Design the arm that holds an 18 kg welding-wire spool beside a robot's turret, which swings at up to 195 °/s.

Take the lower rear fixing thread as origin, with x forward, z up and y outward from the turret's pad. The pad has M10 threads at x = 0 and 70, z = 0 and 36. The spool hub's axis is at x = −178, z = 161. An M12 screw from the pad side holds the hub, and an 8.5 mm peg 25 mm above it stops it turning. A guard disc of 314 mm lies behind the hub. Its four M6 screws come from outside, on a radius of 64 mm at 110, 170, 290 and 350° from +x toward +z.

The spool's middle hangs about 65 mm outside your outer face. Wire leaves it straight up at x = −315, y = 50, where its conduit needs an anchorage for an M12 fitting above the spool. 400 a year.

Everything lies in one plane except the wire's exit, so one plate with one bend does the job. I laser-cut it from 8 mm mild steel, brush the edges, bend it, tap it in a jig and paint it.

From the four M10 holes a straight arm about 100 mm wide climbs to the hub. The spool hangs outside the plate and tips it: 18 × 9.81 × 0.069 = 12 N m. Taken wholly as bending on a 100 × 8 mm section, that is 12 000 / 1067 = 11 MPa, which leaves plenty for the swing of the turret.

The width also takes the guard's screws, which fall in two rows 32 mm either side of the hub along the arm. They are tapped M6 in the plate, so no nuts are needed behind it.

The top is bent outward on a 12 mm inside radius, one and a half times the thickness. The lip's underside is 176 mm above the hub's axis, clear of the guard, and a 13.5 mm hole in it takes the wire conduit's fitting.

The part in build123d (millimetres):

```python
"""Spool bracket. x is the brief's x, y is the brief's z plus 260, and z runs inward from the outer face at 0 to the turret's pad at 8.
Its top is bent over the spool, toward -z."""

import math
from collections import namedtuple
from dataclasses import dataclass, field
from build123d import *

PITCH = {3: 0.5, 4: 0.7, 5: 0.8, 6: 1, 8: 1.25, 10: 1.5, 12: 1.75, 36: 1.5}
TAP_DRILL = {3: 2.5, 4: 3.3, 5: 4.2, 6: 5, 8: 6.8, 10: 8.5, 12: 10.2, 36: 34.5}
CLEAR = {3: 3.4, 4: 4.5, 5: 5.5, 6: 6.6, 8: 9, 10: 11, 12: 13.5}  # ISO 273, medium
DRILL_POINT, JIG_POINT = 140, 118  # slanted holes are drilled in jigs
BRACKET_T = 8
BRACKET_LIP = 70
SPOOL_AT = (-178, 421)
SPOOL_PEG, WIRE_GUIDE = (0, 25), (-315, 50)  # the hub's peg; the hole in the lip for the wire's conduit
SPOOL_BRACKET = [(-38, 245, 10), (104, 245, 6), (104, 320, 6), (28, 320, 20), (-232, 538, 10), (-232, 585), (-337, 585), (-337, 496, 10)]
BRACKET_SCREWS = [(x, z) for x in (0, 70) for z in (260, 296)]
ADD = Mode.ADD
CUT = Mode.SUBTRACT


def sin(degrees):
    return math.sin(math.radians(degrees))


def cos(degrees):
    return math.cos(math.radians(degrees))


def tan(degrees):
    return math.tan(math.radians(degrees))


def spot(axis, level, u=0, v=0):
    """A point at that level of an axis; u and v are the two other coordinates, in the order x, y, z."""
    return Vector({"X": (level, u, v), "Y": (u, level, v), "Z": (u, v, level)}[axis[-1]])


def heading(way):
    """The unit vector of "+X", "-Y" and so on."""
    return spot(way, -1 if way[0] == "-" else 1)


def facing(way, level, at=(0, 0), x_dir=None):
    """The place of a part whose own z points that way."""
    return Plane(spot(way, level, *at), x_dir=x_dir or spot(way, 0, 1, 0), z_dir=heading(way)).location


def polar(radius, angles, centre=(0, 0)):
    return [(centre[0] + radius * cos(a), centre[1] + radius * sin(a)) for a in angles]


def between(u0, v0, u1, v1, radius=0):
    return [(u0, v0, radius), (u1, v0, radius), (u1, v1, radius), (u0, v1, radius)]


def corners(points):
    """For each corner (u, v) or (u, v, radius) of an outline: where its round begins, its middle, and where it ends."""
    out = []
    for k, point in enumerate(points):
        here, radius = Vector(*point[:2]), point[2] if len(point) > 2 else 0
        back, on = ((Vector(*points[(k + step) % len(points)][:2]) - here).normalized() for step in (-1, 1))
        half = back.get_angle(on) / 2
        reach = radius / tan(half)
        out.append((here + back * reach, here + (back + on).normalized() * (radius / sin(half) - radius) if radius else here, here + on * reach))
    return out


def sketch(points, place):
    """The face inside an outline; place(u, v) lays it into space."""
    rounds, edges = [[place(p.X, p.Y) for p in corner] for corner in corners(points)], []
    for (start, middle, end), following in zip(rounds, rounds[1:] + rounds[:1]):
        if (end - start).length > 1e-6:
            edges.append(Edge.make_three_point_arc(start, middle, end))
        if (following[0] - end).length > 1e-6:
            edges.append(Edge.make_line(end, following[0]))
    return Face(Wire(edges))


def across(axis, level, points):
    return sketch(points, lambda u, v: spot(axis, level, u, v))


def pad(axis, start, end, points, mode=ADD):
    """Extrudes an outline from one level of an axis to another."""
    return extrude(across(axis, start, points), abs(end - start), dir=spot(axis, end - start).normalized(), mode=mode)


def lathe(profile, axis="Z", at=(0, 0), mode=ADD):
    """Revolves a profile of (radius, level) about a line along an axis."""
    return revolve(sketch(profile, lambda r, level: spot(axis, level, at[0] + r, at[1])), Axis(spot(axis, 0, *at), spot(axis, 1)), mode=mode)


def rod(d, start, end, axis="Z", at=(0, 0), mode=ADD):
    return lathe(between(0, start, d / 2, end), axis, at, mode)


def _spun(profile, place):
    return Solid.revolve(sketch(profile, lambda r, z: Vector(r, 0, z)), 360, Axis.Z).moved(place)


@dataclass
class Holes:
    """Holes from a face at level, with full diameter to depth. kind: "drill", "ream" or "tap"; sunk: (diameter, depth) of a counterbore."""
    name: str
    way: str
    level: float
    points: list
    d: float
    depth: float
    kind: str = "drill"
    through: bool = False
    sunk: tuple = None
    frame: Location = field(default_factory=Location)

    @property
    def drill(self):
        return {"drill": self.d, "ream": self.d - (0.1 if self.d <= 6 else 0.2), "tap": TAP_DRILL.get(self.d)}[self.kind]

    @property
    def drill_depth(self):
        return self.depth if self.kind == "drill" or self.through else self.depth + (2.5 * PITCH[self.d] if self.kind == "tap" else 1)

    def places(self, lift=0):
        """Where a screw's head bears, lift above the face."""
        return [self.frame * facing(self.way, self.level, p) * Pos(0, 0, lift - (self.sunk[1] if self.sunk else 0)) for p in self.points]

    def solids(self):
        r, rise = self.d / 2, 12
        pilot = self.drill / 2 if self.kind == "tap" else r
        top = [(0, rise), (self.sunk[0] / 2, rise), (self.sunk[0] / 2, -self.sunk[1]), (r, -self.sunk[1])] if self.sunk else [(0, rise), (r, rise)]
        wall = [(r, -self.depth), (pilot, -self.depth)] if pilot < r and not self.through else []
        point = DRILL_POINT if self.frame == Location() else JIG_POINT
        tip = (0, -self.drill_depth - (0 if self.through else pilot / tan(point / 2)))
        return [_spun([*top, *wall, (r if self.through else pilot, -self.drill_depth), tip], self.frame * facing(self.way, self.level, p)) for p in self.points]


def machine(cuts):
    """Takes faces, seats and holes out of the part that is being built."""
    for cut in cuts:
        add(cut.solids(), mode=CUT)


def drill_through(d, points, start, end, axis="Z"):
    add([Solid.make_cylinder(d / 2, end - start, Plane(spot(axis, start, *p), z_dir=spot(axis, 1))) for p in points], mode=CUT)


Blank = namedtuple("Blank", "thickness outline holes windows", defaults=((), ()))  # holes: (diameter, points)


def flat_piece(blank, cuts=()):
    with BuildPart() as plate:
        if isinstance(blank.outline, list):
            pad("Z", 0, blank.thickness, blank.outline)
        else:
            rod(blank.outline, 0, blank.thickness)
        for d, points in blank.holes:
            drill_through(d, points, 0, blank.thickness)
        for window in blank.windows:
            pad("Z", 0, blank.thickness, window, CUT)
        machine(cuts)
    return plate.part


def tapped_through(name, blank, points, d):
    return Holes(name, "+Z", blank.thickness, points, d, blank.thickness + 1, "tap", True)


GUARD_POINTS = polar(64, (110, 170, 290, 350))
BRACKET_BLANK = Blank(BRACKET_T, SPOOL_BRACKET, [(CLEAR[10], BRACKET_SCREWS), (CLEAR[12], [SPOOL_AT]), (CLEAR[8], [(SPOOL_AT[0] + SPOOL_PEG[0], SPOOL_AT[1] + SPOOL_PEG[1])])])
GUARD_HOLES = tapped_through("guard screws", BRACKET_BLANK, [(SPOOL_AT[0] + x, SPOOL_AT[1] + z) for x, z in GUARD_POINTS], 6)
BRACKET_BEND_R = BRACKET_T * 1.5

(x1, top), (x0, _) = SPOOL_BRACKET[5:7]
t, r = BRACKET_T, BRACKET_BEND_R
with BuildPart() as bracket:
    add(flat_piece(BRACKET_BLANK, [GUARD_HOLES]))
    pad("X", x0, x1, [(top - 1, 0), (top - 1, t), (top + r + t, t, r + t), (top + r + t, t - BRACKET_LIP), (top + r, t - BRACKET_LIP), (top + r, 0, r)])
    drill_through(CLEAR[12], [(WIRE_GUIDE[0], t - WIRE_GUIDE[1])], top + r, top + r + t, "Y")

result = bracket.part
```
